Design the plate on the right of each locked knee in a bowing display figure: it joins a 40 mm square shin post to the thigh plate, whose inner face lies 15 mm outside the post's, and it passes on up to 70 Nm of fore-and-aft bending. From the post's axis and top end, forward and up positive, the post brings two 8 mm dowels at (-9, -47) and (9, -8) and two M8 bolts at (0, -37) and (0, -18); the thigh plate brings two M6 screws at (27, 68) and (50, 68) and a 16 mm pin at (47, 107); a brace inside takes an M6 screw at (58, 137), whose head must lie flush. Indoors, on view, 12 a year.

The pin sits 47 mm ahead of the post's axis, so the plate is a cranked shape that slants forward between the two. It fills the 15 mm space. At its narrowest the slanted part is about 31 mm wide, and 70 Nm gives 70,000 / (15 x 31² / 6) = 29 MPa in 6061-T6.

The dowels locate it and carry the moment. They are 43 mm apart, so each bears 1.6 kN, or 14 MPa on the hole. One meets a slip hole and the other a slot along the line between them, which lets their pitch stray by 0.5 mm without binding.

I mill the plate so that pin bore, hole and slot are cut in one set-up and keep their places. The wall behind the pin is 7 mm. The brace's screw is countersunk, and the thigh's M6 screws thread into the plate.

The model, in OpenSCAD:

```openscad
// Right knee plate. x runs forward and y to the left from the post's axis, z up from the ankle: the post's top end is at z = 345.

$fn = 96;

eps = 0.1;
SLIP = 0.05;
KNEE = [47, 452];
POST = 40;
KNEE_DOWEL_D = 8;
KNEE_DOWELS = [[-9, 298], [9, 337]];
DOWEL_FLOAT = 0.5;  // each pair is pressed into the post; in the piece that it locates one slips into a hole, the other into a slot that lets their pitch stray so far
KNEE_PLATE_T = 15;
THIGH_T = 8;
THIGH_IN = POST / 2 + KNEE_PLATE_T;
THIGH_OUT = THIGH_IN + THIGH_T;
KNEE_FRONT = 70;
KNEE_PLATE = [
    [-17, 290, 4], [17, 290, 4], [22, 345, 20], [64, 395, 20],
    [KNEE_FRONT - 1, 440], [KNEE_FRONT - 1, 494, 6], [32, 494, 6],
    [32, 440, 10], [14, 418, 10], [14, 385, 20], [-17, 345, 20]
];
PIN_D = 16;
SEAT_PLAY = 0.02;

// Screws: points in x and z
KNEE_BOLTS = [[0, 308], [0, 327]];
KNEE_BOLT_CLEARANCE = 9;
KNEE_SCREWS = [[27, 413], [50, 413]];
KNEE_SCREW_LENGTH = 20;
STRUT_SCREWS = [[58, 482]];
SCREW_D = 6;
SCREW_PITCH = 1;
SCREW_CLEARANCE = 6.6;

ARC_STEPS = 24;

function unit(v) = v / norm(v);

// The points of one corner; a third number rounds it.
function corner(before, here, after) =
    len(here) == 2 ? [here] :
    let (
        p = [here[0], here[1]],
        r = here[2],
        a = unit([before[0], before[1]] - p),
        b = unit([after[0], after[1]] - p),
        half = acos(a * b) / 2,
        centre = p + unit(a + b) * r / sin(half),
        from = p + a * r / tan(half) - centre,
        start = atan2(from[1], from[0]),
        turn = sign(cross(b, a)) * (180 - 2 * half)
    )
    [for (i = [0 : ARC_STEPS])
        centre + r * [cos(start + turn * i / ARC_STEPS), sin(start + turn * i / ARC_STEPS)]];

// A closed outline through the points; a third number rounds that corner.
module outline(points) {
    n = len(points);
    polygon([for (i = [0 : n - 1])
        each corner(points[(i + n - 1) % n], points[i], points[(i + 1) % n])]);
}

// The slip hole of one dowel, and the slot of the other along the line between them.
module hole_and_slot(d, first, second) {
    along = unit(second - first) * DOWEL_FLOAT;
    translate(first) circle(d = d + SEAT_PLAY);
    hull()
        for (s = [-1, 1])
            translate(second + s * along) circle(d = d + SLIP);
}

// Thread down to the tip, then the core of the tap drill through the inner face.
module threaded_hole(d, pitch, tip) {
    translate([0, 0, tip]) cylinder(d = d, h = THIGH_IN - tip + eps);
    translate([0, 0, POST / 2 - eps]) cylinder(d = d - pitch, h = KNEE_PLATE_T);
}

// Clearance hole with a 90 degree countersink in the outer face.
module countersunk_hole(d, clearance) {
    head = 1.12 * d;
    translate([0, 0, POST / 2 - eps]) cylinder(d = clearance, h = KNEE_PLATE_T + 2 * eps);
    translate([0, 0, THIGH_IN + clearance / 2 - head])
        cylinder(r1 = clearance / 2, r2 = head + 0.8, h = head + 0.8 - clearance / 2);
}

// Drawn in x and z, with the thickness running outward toward -y.
module right_knee_plate() {
    rotate([90, 0, 0])
        difference() {
            translate([0, 0, POST / 2])
                linear_extrude(height = KNEE_PLATE_T)
                    difference() {
                        outline(KNEE_PLATE);
                        translate(KNEE) circle(d = PIN_D);
                        hole_and_slot(KNEE_DOWEL_D, KNEE_DOWELS[0], KNEE_DOWELS[1]);
                        for (p = KNEE_BOLTS)
                            translate(p) circle(d = KNEE_BOLT_CLEARANCE);
                    }
            for (p = KNEE_SCREWS)
                translate(p)
                    threaded_hole(SCREW_D, SCREW_PITCH, THIGH_OUT - KNEE_SCREW_LENGTH - 2 * SCREW_PITCH);
            for (p = STRUT_SCREWS)
                translate(p)
                    countersunk_hole(SCREW_D, SCREW_CLEARANCE);
        }
}

right_knee_plate();
```
